- The last turning piece of a robot wrist: users bolt their tools to it, and change them often.
- Datum: its front face, on the turning axis.
- Front to ISO 9409-1-100-6-M8: 125 mm outside, 63 mm centring bore, six M8 on a 100 mm circle, one 8 mm dowel hole on the same circle.
- Behind, the reducer's output ends 22 mm back. It is a 100 mm spigot with six M8 threads on a 48 mm circle.
- A fixed ring with a 127 mm bore surrounds the flange from 16 mm back. Inside it, a lip seal round the spigot begins 26 mm back, and the flange must not touch it.
- A hardened zeroing pin, 6 mm, sits in the rim 12 mm behind the face.
- Carries 60 kg with its centre 120 mm ahead, and 500 N m of peak torque.
- 400 a year, in weld spatter.

Threads that see many tool changes want hard metal, so I turn this from 42CrMo4 bar and blacken it.

The standard fixes the front. The dowel hole is reamed to 8 H7, 8.000 to 8.015 mm, so that a tool's sliding 8 mm pin enters. A press fit's 7.98 mm, 0.02 mm under the smallest 8 H7, would keep it out. The back gets a 100 mm recess, 3 mm deep, that centres on the reducer's spigot. The flange is then 25 mm long overall and runs in the fixed ring with 1 mm of air all round.

The six fixing screws must vanish under the tool. Their 14 mm counterbores start from the floor of the centring bore, 6 mm down, and go 8.5 mm deeper. At 24 mm radius they reach out to 31 mm, just inside the bore's 31.5 mm. That leaves 7.5 mm of steel under the heads. With class 12.9 screws, friction carries about 6 × 29 kN × 0.15 × 24 mm = 630 N m, over the 500 N m peak.

The tool's M8 threads are 14 mm deep and end blind, which keeps dirt out of the gap behind the flange. A 24 mm hole runs through the middle.

CAD program (CadQuery, mm):

```python
"""Tool flange."""

import math
import cadquery as cq

HAND = 170
PITCH = {3: 0.5, 4: 0.7, 5: 0.8, 6: 1, 8: 1.25, 10: 1.5, 12: 1.75, 16: 2, 20: 2.5}
CLEARANCE = {3: 3.4, 4: 4.5, 5: 5.5, 6: 6.6, 8: 9, 10: 11, 12: 13.5, 16: 17.5, 20: 22}
DRILL_POINT = 140
PRESS = 0.02
A6_REDUCER = dict(output=100, face=28, out_circle=48, out_screws=6, out_screw=8)
NOSE = 120
TOOL_FLANGE = dict(d=125, circle=100, screw=8, pilot=63, dowel=8)  # ISO 9409-1-100-6-M8
NOTCH = dict(d=6, long=7)
EDGE = 1


def blind_holes(places, d, depth, drill, drill_depth, point=DRILL_POINT):
    """Cutters for tapped or reamed holes, with the drilled core and its point, at the places of a workplane."""
    r, core = d / 2, drill / 2
    tip = drill_depth + core / math.tan(math.radians(point / 2))
    profile = [(0, 0), (r, 0), (r, -depth), (core, -depth)]
    if drill_depth > depth:
        profile.append((core, -drill_depth))
    profile.append((0, -tip))
    tool = cq.Workplane("XZ").polyline(profile).close().revolve(360, (0, 0, 0), (0, 1, 0)).val()
    return places.eachpoint(lambda place: tool.moved(place), True)


FLANGE_THICK = HAND - NOSE - A6_REDUCER["face"]
BACK = -FLANGE_THICK - 3

outer = TOOL_FLANGE["d"] / 2
pilot = TOOL_FLANGE["pilot"] / 2
output = A6_REDUCER["output"] / 2
bore = 24 / 2

# the turned piece, with its edges broken
flange = (
    cq.Workplane("XZ")
    .polyline([
        (outer - EDGE, BACK), (outer, BACK + EDGE), (outer, -EDGE), (outer - EDGE, 0),
        (pilot + EDGE, 0), (pilot, -EDGE), (pilot, -6),
        (bore + EDGE, -6), (bore, -6 - EDGE), (bore, -FLANGE_THICK + EDGE), (bore + EDGE, -FLANGE_THICK),
        (output, -FLANGE_THICK), (output, BACK + EDGE), (output + EDGE, BACK),
    ])
    .close()
    .revolve(360, (0, 0, 0), (0, 1, 0))
)

# screws into the reducer's output
flange = (
    flange.copyWorkplane(cq.Workplane("XY", origin=(0, 0, -6)))
    .polarArray(A6_REDUCER["out_circle"] / 2, 180 / A6_REDUCER["out_screws"], 360, A6_REDUCER["out_screws"])
    .cboreHole(CLEARANCE[A6_REDUCER["out_screw"]], 14, 8.5)
)

tool_screws = blind_holes(
    cq.Workplane("XY").polarArray(TOOL_FLANGE["circle"] / 2, 0, 360, 6),
    TOOL_FLANGE["screw"], 14,
    TOOL_FLANGE["screw"] - PITCH[TOOL_FLANGE["screw"]], 14 + 3 * PITCH[TOOL_FLANGE["screw"]],
)

# 8 H7, for a tool's sliding pin
dowel = blind_holes(
    cq.Workplane("XY").pushPoints([(0, TOOL_FLANGE["circle"] / 2)]),
    TOOL_FLANGE["dowel"], 9, TOOL_FLANGE["dowel"] - 0.2, 10,
)

A6_NOTCH = cq.Plane(origin=(-TOOL_FLANGE["d"] / 2 - 2, 0, -12), xDir=(0, 0, 1), normal=(-1, 0, 0))
notch = blind_holes(
    cq.Workplane(A6_NOTCH).pushPoints([(0, 0)]),
    NOTCH["d"] - PRESS, NOTCH["long"], NOTCH["d"] - 0.2, NOTCH["long"], point=118,
)

result = flange.cut(tool_screws).cut(dowel).cut(notch)
```
